Stations count from the pump outlet's centre plane, plus toward the inlet.

We need an impeller that delivers 12.2 L/s at 7.3 m when the shaft turns at 1,750 rpm with 8.1 N m, clockwise as seen from the motor, looking toward the inlet. Keep its end thrust low. Water reaches 105 °C.

It sits on a 22.2 mm shaft, whose 4.76 mm square key stands up to 13.26 mm from the axis. A sleeve with a 28.9 mm spigot stops it at -15, and a washer 28.9 mm across clamps it at +4. Each carries a 1.5 mm O-ring that must seal against the impeller. The shaft seal's spring retainer, bored 32.4 mm, bears on it at -22.

Two fixed rings, bored 88.45 mm, surround it at +27 to +39 and at -25 to -13. The chamber is 162 mm across and reaches from -15 to +13.5 near the rim. We build 3,000 a year.

At 1,750 rpm a 155 mm rim runs at 14.2 m/s. That is worth u²/2g = 10.3 m, which leaves room for 7.3 m at the duty.

The impeller is closed: two 3.5 mm shrouds stand 15 mm apart at the rim, with six 3 mm vanes between them, curved backward at about 23 degrees. Phosphor bronze stands hot water, and sand casting round one core forms the closed passages. The vanes' roots have 2 mm fillets.

Both skirts are turned to 88 mm, which leaves 0.45 mm of play in the rings. The rear skirt keeps rim pressure off the middle of the back shroud, and six 5 mm holes join that space to the eye, so thrust drops.

The hub has a 29 mm socket at each end. Sleeve and washer bear on the socket floors, metal on metal, while their O-rings seal on the walls. A 31.75 mm nose centres the spring retainer. The keyway is broached 4.78 mm wide.

CAD program (CadQuery, mm):

```python
"""Impeller."""

import math

import cadquery as cq

IMPELLER_D, IMPELLER_OUTLET, SHROUD = 155, 15, 3.5  # trimmed to 6.10 in
EYE_D = 78
SKIRT_D = 88
SKIRT_FRONT = 38
HUB_D, HUB_BACK, HUB_FRONT = 40, -22, 9
HUB_NOSE = -25.5  # a step of the sleeve's diameter, which centres the seal's spring retainer
HUB_SOCKET = 29
HUB_MOUTH = (0.4, 1.1)
SLEEVE_STOP = -15
WASHER_SEAT = 4
VANES, VANE_START, VANE_THICK, VANE_ROOT = 6, 20, 3, 2
VANE_R, VANE_CENTRE, VANE_ARC = 64, 30, (78, 67)  # circular vanes, 23 degrees at the eye and at the rim
BALANCE_HOLE, BALANCE_R, BALANCE_START = 5, 29, 35
CHAMFER = 0.8
IMPELLER_BORE = 22.225
KEYWAY = (4.78, 13.4)
SLEEVE_D = 31.75
SLEEVE_NOSE = (0.3, 1)


def turned(*corners):
    """A solid turned about Z from a closed outline through corners (radius, station) or (radius, station, fillet)."""
    points = [corner[:2] for corner in corners]
    sketch = cq.Sketch().polygon(points + points[:1])
    for u, v, *radius in corners:
        if radius:
            sketch = sketch.vertices(cq.selectors.NearestToPointSelector((u, v, 0))).fillet(radius[0]).reset()
    return cq.Workplane("XZ").placeSketch(sketch).revolve(360, (0, 0, 0), (0, 1, 0))


def impeller_vane():
    """One circular vane with round ends, taller than the passages."""
    start, sweep = VANE_ARC

    def at(radius, part):
        angle = math.radians(start + part * sweep)
        return VANE_CENTRE + radius * math.cos(angle), radius * math.sin(angle)

    outer, inner = VANE_R + VANE_THICK / 2, VANE_R - VANE_THICK / 2
    return (
        cq.Workplane("XY", origin=(0, 0, -SKIRT_FRONT))
        .moveTo(*at(outer, 0))
        .threePointArc(at(outer, 0.5), at(outer, 1))
        .tangentArcPoint(at(inner, 1), relative=False)
        .threePointArc(at(inner, 0.5), at(inner, 0))
        .tangentArcPoint(at(outer, 0), relative=False)
        .close()
        .extrude(2 * SKIRT_FRONT)
    )


def impeller_passages():
    """The room between the shrouds, drawn out beyond the rim, less the backward-curved vanes."""
    beyond, half = IMPELLER_D / 2 + 5, IMPELLER_OUTLET / 2
    room = turned((0, HUB_FRONT), (18.5, HUB_FRONT), (20, -half, 11), (beyond, -half), (beyond, half - 0.5), (EYE_D / 2, half + 4, 10),
                  (EYE_D / 2, SKIRT_FRONT), (0, SKIRT_FRONT))
    vane = impeller_vane().val()
    vanes = cq.Workplane("XY").polarArray(0, VANE_START, 360, VANES).eachpoint(lambda loc: vane.moved(loc))
    room = room.cut(vanes)

    def is_root(edge):
        """Vane roots are open arcs on the flat back shroud and free curves on the front shroud."""
        on_back = abs(edge.Center().z + half) < 1e-3 and not edge.IsClosed()
        return on_back or edge.geomType() not in ("LINE", "CIRCLE")

    return room.edges().filter(is_root).fillet(VANE_ROOT)


def impeller_profiles():
    """Radius and station of the cast pocket round the hub, of back ring and back shroud, and of skirt and front shroud."""
    rim, side, skirt = IMPELLER_D / 2, IMPELLER_OUTLET / 2 + SHROUD, SKIRT_D / 2
    return (
        [(HUB_D / 2, HUB_BACK), (HUB_D / 2 + 0.5, -side, 3), (skirt - 4.5, -side, 3), (skirt - 4, HUB_BACK)],
        [(skirt - CHAMFER, HUB_BACK), (skirt, HUB_BACK + CHAMFER), (skirt, -side, 1), (rim, -side)],
        [(skirt - CHAMFER, SKIRT_FRONT), (skirt, SKIRT_FRONT - CHAMFER), (skirt, side + 3.5, 8), (rim, side)],
    )


IMPELLER_NOSE = [(SLEEVE_D / 2 - SLEEVE_NOSE[0], HUB_NOSE), (SLEEVE_D / 2, HUB_NOSE + SLEEVE_NOSE[1]), (SLEEVE_D / 2, HUB_BACK)]
HUB_SOCKETS = [[(HUB_SOCKET / 2 + HUB_MOUTH[0], face), (HUB_SOCKET / 2, face + inward * HUB_MOUTH[1]), (HUB_SOCKET / 2, floor), (IMPELLER_BORE / 2, floor)]
               for face, floor, inward in ((HUB_NOSE, SLEEVE_STOP, 1), (HUB_FRONT, WASHER_SEAT, -1))]

pocket, back, front = impeller_profiles()
impeller = turned((0, HUB_NOSE), *IMPELLER_NOSE, *pocket, *back, *front[::-1], (0, SKIRT_FRONT))
impeller = impeller.cut(impeller_passages())
impeller = impeller.cut(turned((0, HUB_NOSE), *HUB_SOCKETS[0], *HUB_SOCKETS[1][::-1], (0, HUB_FRONT)))

keyway = (
    cq.Workplane("XY", origin=(0, 0, HUB_NOSE))
    .center(0, KEYWAY[1] / 2)
    .rect(*KEYWAY)
    .extrude(HUB_FRONT - HUB_NOSE)
)
balance_holes = (
    cq.Workplane("XY", origin=(0, 0, HUB_NOSE))
    .polarArray(BALANCE_R, BALANCE_START, 360, VANES)
    .circle(BALANCE_HOLE / 2)
    .extrude(SKIRT_FRONT - HUB_NOSE)
)

result = impeller.cut(keyway).cut(balance_holes)
```
